Eight heated weighing stations of about 2 kg each stand on this part, which must also keep spilt water and acid off the mains electrics beneath it; one is needed per instrument, 100 a year. From the centre of the station pattern, the stations stand at x = ±68 and ±204 and y = ±68, reach 61 mm from their own centres in x and y, and seat 23.6 mm below the tops of two rails that start at y = ±151 and take M4 screws at x = 0 and ±215, y = ±159. Each station's base fits over two M5 studs, at (−49.5, 49.5) and (49.5, −49.5) from its centre. Posts under the rails stand 490 mm apart, spills must leave at the left end above a drain tray that spans x −290 to −246, and the housing leaves room to x = ±296.

A spill must find no way down, so this is a folded trough with no hole in its floor. It is stainless steel 304 against acid, 1.2 mm thick, laser-cut and bent four times.

The stations reach y = ±129. The trough is 298 mm wide outside, which clears them and drops between the rails with 2 mm on each side. Its walls rise to flanges 20 mm wide that rest on the rails. The only holes, six of 4.5 mm, are in those flanges, above any spill.

Screws for the stations would pierce the floor, so sixteen M5 x 12 studs are welded onto it, two for each station. The sheet is also bare metal over mains wiring, and a loose wire could make it live. An M4 x 10 stud, welded onto the front flange at x = 245, y = −159, takes its earth wire. None of them needs a hole.

It runs from x −275, over the drain tray, to x 280. Both ends are left open by the folding; a dam 12 mm high, welded tight all along, closes the right one. From a plain left end, water could creep back along the underside, past the tray, to the electrics. A strip 12 mm deep is welded tight under that end, so that the water drips into the tray.

The folded walls also make it a beam. About 19 kg in all over 490 mm gives 11.4 N m, and with a section of 33,000 mm⁴ the top edge sees 7 MPa and the sag along it is about 0.05 mm.

Across, a plain floor is too weak. A strip 136 mm wide carries two stations of 20 N, each 81 mm from its wall, over a span of 298 mm; with only 20 mm⁴ it would sag about 4 mm, which tilts the stations and holds a pool. Three ribs, 12 mm high and 1.2 mm thick, are therefore welded under the floor at x = 0 and ±136. They raise the strip to about 770 mm⁴ and cut the sag to about 0.1 mm.

The part in build123d (millimetres):

```python
"""Station plate. Carries the eight stations and roofs the electrics: a trough without a hole, which spills at its left end into the drip tray.

Drawn where it stands in the instrument: the centre of the station pattern is at x = 0, y = 354, and the rails' tops are at z = 149.8."""

from build123d import *

Z_SEAM = 125
CLEAR = {3: 3.4, 4: 4.5, 5: 5.5, 6: 6.6}
WELL_PITCH = 136
Y_FEED = 286
Y_MIDDLE = Y_FEED + WELL_PITCH / 2
STATION_X, STATION_HALF, STATION_T, STATION_LIP, STATION_FLANGE = (-275, 280), 149, 1.2, 26, 20  # station plate
RAIL_SCREWS = [(x, STATION_HALF + STATION_FLANGE / 2) for x in (-215, 0, 215)]
Z_FLANGE = Z_SEAM + STATION_LIP
STATION_RIB, STATION_RIBS_X = 12, (STATION_X[0], -WELL_PITCH, 0, WELL_PITCH)  # the first is the drip edge, the others stiffen the floor
RIB_ROOT = STATION_T / 3  # ribs and dam reach so far into the sheet, as their welds do
BASE_STUD, BASE_STUD_AT, EARTH_STUD = (5, 12), 49.5, (4, 10)  # weld studs: thread and length


def both_rows(spots):
    """Spots of the front rail and of the rear one, from their distance to the middle between the rows."""
    return [(x, Y_MIDDLE + side * y) for x, y in spots for side in (-1, 1)]


PLATE_SCREWS = both_rows(RAIL_SCREWS)
WELLS = [((k - 1.5) * WELL_PITCH, y) for k in range(4) for y in (Y_FEED, Y_FEED + WELL_PITCH)]
BASE_STUDS = [(x + side * BASE_STUD_AT, y - side * BASE_STUD_AT) for x, y in WELLS for side in (-1, 1)]
PLATE_STUD = (245, Y_MIDDLE - STATION_HALF - STATION_FLANGE / 2)


def folded(points, t, radii):
    """The section of a folded sheet. One face runs through the points and the metal lies to its left; the radii are inside ones."""
    near = [Vector(p) for p in points]
    ways = [(b - a).normalized() for a, b in zip(near, near[1:])]
    left = [Vector(-w.Y, w.X) for w in ways]
    mitres = [left[0], *[(a + b) / (1 + a.dot(b)) for a, b in zip(left, left[1:])], left[-1]]
    far = [p + m * t for p, m in zip(near, mitres)]
    with BuildSketch() as section:
        Polygon(*near, *far[::-1], align=None)
        for k, r in enumerate(radii, 1):
            inside, outside = (far[k], near[k]) if ways[k - 1].cross(ways[k]).Z > 0 else (near[k], far[k])
            fillet(section.vertices().sort_by_distance(outside)[0], r + t)
            fillet(section.vertices().sort_by_distance(inside)[0], r)
    return section.sketch


def circles(*rows):
    """Holes, as rows of a diameter and its centres."""
    with BuildSketch() as holes:
        for d, centres in rows:
            with Locations(*centres):
                Circle(d / 2)
    return holes.sketch


front, rear, under = Y_MIDDLE - STATION_HALF, Y_MIDDLE + STATION_HALF, Z_FLANGE - STATION_T
section = folded([(front - STATION_FLANGE, under), (front, under), (front, Z_SEAM), (rear, Z_SEAM), (rear, under), (rear + STATION_FLANGE, under)], STATION_T, [STATION_T] * 4)
with BuildPart() as plate:
    extrude(Plane.YZ.offset(STATION_X[0]) * section, amount=STATION_X[1] - STATION_X[0])
    extrude(Plane.XY.offset(under) * circles((CLEAR[4], PLATE_SCREWS)), amount=STATION_T, mode=Mode.SUBTRACT)
    with Locations(*[(x, Y_MIDDLE, Z_SEAM + RIB_ROOT) for x in STATION_RIBS_X]):  # drip edge and ribs, under the floor
        Box(STATION_T, 2 * (STATION_HALF - STATION_T), STATION_RIB + RIB_ROOT, align=(Align.MIN, Align.CENTER, Align.MAX))
    with Locations((STATION_X[1], Y_MIDDLE, Z_SEAM + STATION_T - RIB_ROOT)):  # dam across the right end, welded tight
        Box(STATION_T, 2 * (STATION_HALF - STATION_T + RIB_ROOT), STATION_RIB + RIB_ROOT, align=(Align.MAX, Align.CENTER, Align.MIN))
    for (d, length), spots, z in ((BASE_STUD, BASE_STUDS, Z_SEAM + STATION_T), (EARTH_STUD, [PLATE_STUD], Z_FLANGE)):
        with Locations(*[(x, y, z) for x, y in spots]):
            Cylinder(d / 2, length, align=(Align.CENTER, Align.CENTER, Align.MIN))

result = plate.part
```
